The worm drives a rotary stage's table at 90:1 and has to hold it when the power is off. Positions run along its axis from the middle of the mesh, plus toward the motor.
- Wheel: bronze, 90 teeth, module 0.5, pressure angle 14.5 degrees, 46.2 mm across at most, 46 in its throat and 43.75 at the tooth roots, axis 29 mm away. It needs a right-hand thread, and room to close the mesh by 0.2 mm.
- Bearings: bore 5, width 5, outer faces at ±27; inner rings 8.5 mm outside. They are preloaded toward each other.
- Housing: 16 mm bore, entered from the minus end; 13 mm from 27 to 33.
- Coupling: 5 mm bore, hub from 36 to 43, M3 set screw at 39.5.
- Thrust 133 N both ways; motor torque up to 0.5 N m. Greased.
- The shop can grind plain diameters, not threads.
- 300 a year.

One start on a 13 mm pitch diameter has a lead of 1.571 mm and a lead angle of 2.2 degrees. That is well under the 6 degrees or so at which greased steel on bronze slips, so the wheel can't drive the worm.

A thread quenched after cutting would need grinding, which the shop can't do. The worm is therefore turned and threaded in bar sold at 450 HB, on the same centres on which its journals are ground. Its flanks are polished last.

The wheel dips into the thread over about 13 mm, and 18 mm of thread covers that with chamfered ends. Tip and root, 13.8 and 11.55 mm, leave 0.225 mm to close the mesh.

Collars of 7.5 mm touch only the bearings' inner rings. The 5 mm journals have undercuts at these shoulders. A flat 0.5 mm deep takes the coupling's set screw.

CAD program (CadQuery, mm):

```python
"""Worm."""

import cadquery as cq
from math import pi, radians, tan

BREAK = 0.3  # broken edges
UNDERCUT_W, UNDERCUT = 1.1, 0.2  # relief for the grinding wheel at a shoulder
MODULE = 0.5
TEETH = 90
PRESSURE = 14.5
WORM_PD = 13
LEAD = pi * MODULE
TAKE_UP = 0.1  # more room at the worm's tip and root, so that the mesh can be closed as it wears
WORM_TIP, WORM_ROOT = WORM_PD + 2 * (MODULE - TAKE_UP), WORM_PD - 2 * (1.25 * MODULE + TAKE_UP)
TABLE_ANGLE = -5
SMALL_D = 5
SMALL_B = 5
SEAT_Y = 27  # outer faces of the worm's bearings
FLAT_DEPTH = 0.5
COUPLING_Y = 36
HUB_L = 7
WORM_L, WORM_NECK, COLLAR_D, COLLAR_L = 18, 11, 7.5, 1
WORM_CHAMFER = (WORM_TIP - WORM_NECK) / 2
WORM_END = COUPLING_Y + HUB_L


def section(*corners):
    """Half section of a round piece, from (diameter, height) corners."""
    return cq.Workplane("XZ").polyline([(d / 2, z) for d, z in corners]).close()


GROOVE_Z = (TABLE_ANGLE / 360 * TEETH - 0.5) % 1 * LEAD
GROOVE_ROOT = LEAD / 2 - (WORM_PD - WORM_ROOT) * tan(radians(PRESSURE))

# In place of thread grinding, the flanks are cut in bar that is hard as sold (450 HB, about 47 HRC), and polished
end, shoulder = WORM_L / 2, SEAT_Y - SMALL_B
relief_d = SMALL_D - 2 * UNDERCUT
half = [(WORM_TIP, end - WORM_CHAMFER), (WORM_NECK, end), (WORM_NECK, shoulder - COLLAR_L), (COLLAR_D, shoulder - COLLAR_L),
        (COLLAR_D, shoulder), (relief_d, shoulder), (relief_d, shoulder + UNDERCUT_W), (SMALL_D, shoulder + UNDERCUT_W)]
over = WORM_TIP + 0.2
mouth = GROOVE_ROOT + (over - WORM_ROOT) * tan(radians(PRESSURE))
turn = section(
    (WORM_ROOT, -GROOVE_ROOT / 2), (over, -mouth / 2), (over, mouth / 2), (WORM_ROOT, GROOVE_ROOT / 2)
).sweep(cq.Wire.makeHelix(LEAD, LEAD, WORM_PD / 2), isFrenet=True)

worm = (
    section((0, -SEAT_Y), (SMALL_D, -SEAT_Y), *[(d, -z) for d, z in half[::-1]], *half, (SMALL_D, WORM_END), (0, WORM_END))
    .revolve(360, (0, 0, 0), (0, 1, 0))
    .faces("<Z or >Z").edges().chamfer(BREAK)
)
turns = round(end / LEAD) + 1
for k in range(-turns, turns - 1):
    worm = worm.cut(turn.translate((0, 0, GROOVE_Z + k * LEAD)))

# Flat for the coupling's set screw
flat = (
    cq.Workplane("XY", origin=(SMALL_D / 2 - FLAT_DEPTH, 0, COUPLING_Y))
    .box(SMALL_D, SMALL_D, HUB_L, centered=(False, True, False))
)
result = worm.cut(flat)
```
